Three releases in a residual-current breaker turn this one part, which frees the latch.

Datum: main shaft's axis and case's mid-width, contacts closed; x right, z up, y toward neutral (mm), angles anticlockwise.

- Turn on the 2 mm shaft, between contact arm (y -10.5) and bearing (y -14.85).
- Hold the latch's tip (radius 7.05, 144.5°, y -11 to -12.8) against 8 N outward; free it within 7° anticlockwise.
- Strikers: 1.5 mm, at z -7, y -9.5 and 6, moving right 3 mm from x -6.8; about 16 N at y 6.
- Then push the contact arm's edge, near x -1.7, z -7.
- Bimetal's rod: 1.2 mm, at (-3.5, -11), pulling right.
- Partition slot: 3.4 mm wide, radius 8.6, 232° to 264°.
- Carry a shutter, y -0.8 to 4.5, that turns with it on the shaft.
- Return spring's leg: (-8, -2), y -15.
- Rest, clockwise, on the stop of the contact arm's carrier: face at 155°, radius 3.3 to 4.6, y -8.3 to -12.8.
- 300,000 a year.

Two of the releases lie on opposite sides of the partition, so a bar runs through its slot and both strikers hit it. The bar is 3 mm thick at its root, to pass the 3.4 mm slot. After freeing the latch it moves on and knocks the contact arm open.

Beyond the partition the bar steps down to 2.4 mm with a flat, which keys the shutter. The leakage striker lands 1.5 mm past the shutter's end: 16 x 1.5 = 24 N·mm on about 1.0 mm³ is 24 MPa, before any shock.

The hook's inner face stands at radius 7.3 and its edge at 137.5°, so it covers 7° of the latch, about 0.9 mm. PBT-GF30 V0 keeps that overlap steady because it takes up little water. Injection moulding makes hook, bar and tail in one piece.

The tail hangs beside the bimetal's rod, 11 mm below the shaft. A peg 3.5 mm tall reaches the spring's leg. The hub is 4.1 mm long and bored 2.2 mm to turn freely.

CAD program (CadQuery, mm):

```python
"""Trip lever. Both strikers hit its bar, which frees the latch and then knocks the contact arm open."""

from math import cos, radians, sin
import cadquery as cq

DRAFT = 0.5
RUN_D = 2.2
MID = -9.5  # plane of the contacts
AXLE = (8, 49)
LINK_D = 1.2
ARM_T = 2
LEVER_Y = (-11, -12.8)
HUB_END = -14.7
CATCH_R = 7.3
CATCH = 137.5
LATCH_TIP = 144.5
REST = 155
LEVER_PEG = (-8, -2)
SPRING_PEG_D = 1.6
PEG_END = -16.3
TRIP_BAR = (-5, -7)
TRIP_BAR_D = 3
SPIGOT_D = 2.4
SHUTTER_Y = (-0.8, 0.2)
BAR_END = 7.5
BIMETAL_X = 21
ROD_X = (4.5, BIMETAL_X + LINK_D / 2 + 0.05)
ROD_Z = 38
ROD_GAP = 0.45  # the trip lever comes so much nearer to the rod while the link passes dead centre
TRIP_TAIL = (ROD_X[0] + LINK_D / 2 + ROD_GAP - AXLE[0], ROD_Z - 1.3 - AXLE[1])


def polar(r, angle, about=(0, 0)):
    return about[0] + r * cos(radians(angle)), about[1] + r * sin(radians(angle))


def side_view(y):
    """Workplane at the given y, with x to the right and z up; it extrudes toward -y."""
    return cq.Workplane("XZ", origin=(0, y, 0))


def spigot(d, length):
    """The trip bar's end; its flat keys the shutter."""
    x, z = TRIP_BAR
    return (
        cq.Workplane("ZX", origin=(x, SHUTTER_Y[0], z))
        .circle(d / 2)
        .extrude(length)
        .moveTo(0, d - 0.4)
        .rect(2 * d, d)
        .cutBlind(length)
    )


tail, foot = TRIP_TAIL
lever_t = LEVER_Y[0] - LEVER_Y[1]
plate = (
    side_view(LEVER_Y[0])
    .polyline([
        polar(2, REST), polar(CATCH_R + 0.05, REST), polar(CATCH_R + 0.02, LATCH_TIP + 2), polar(CATCH_R, CATCH), polar(8.8, CATCH),
        polar(9.3, 155), polar(9.3, 197), polar(1.8, 210, TRIP_BAR), (TRIP_BAR[0] - 0.4, TRIP_BAR[1] - 1.6), (tail, TRIP_BAR[1] - 1.6),
        (tail, foot), (tail + 2, foot), (0, -2),
    ])
    .close()
    .extrude(lever_t)
    .edges("|Y").edges("<Z").fillet(0.5)
    .union(side_view(LEVER_Y[0]).circle(2.8).extrude(lever_t))
)

trip_bar = (
    cq.Workplane("ZX", origin=(TRIP_BAR[0], LEVER_Y[0], TRIP_BAR[1]))
    .circle(TRIP_BAR_D / 2)
    .extrude(SHUTTER_Y[0] - LEVER_Y[0], taper=DRAFT)
)

hub_root = MID - ARM_T / 2 - 0.1
hub = side_view(hub_root).circle(1.95).extrude(hub_root - HUB_END)
spring_peg = side_view(LEVER_Y[1]).center(*LEVER_PEG).circle(SPRING_PEG_D / 2).extrude(LEVER_Y[1] - PEG_END)
bore = side_view(MID).circle(RUN_D / 2).extrude(MID - HUB_END)

result = (
    plate
    .union(trip_bar)
    .union(spigot(SPIGOT_D, BAR_END - SHUTTER_Y[0]))
    .union(hub)
    .union(spring_peg)
    .cut(bore)
)
```
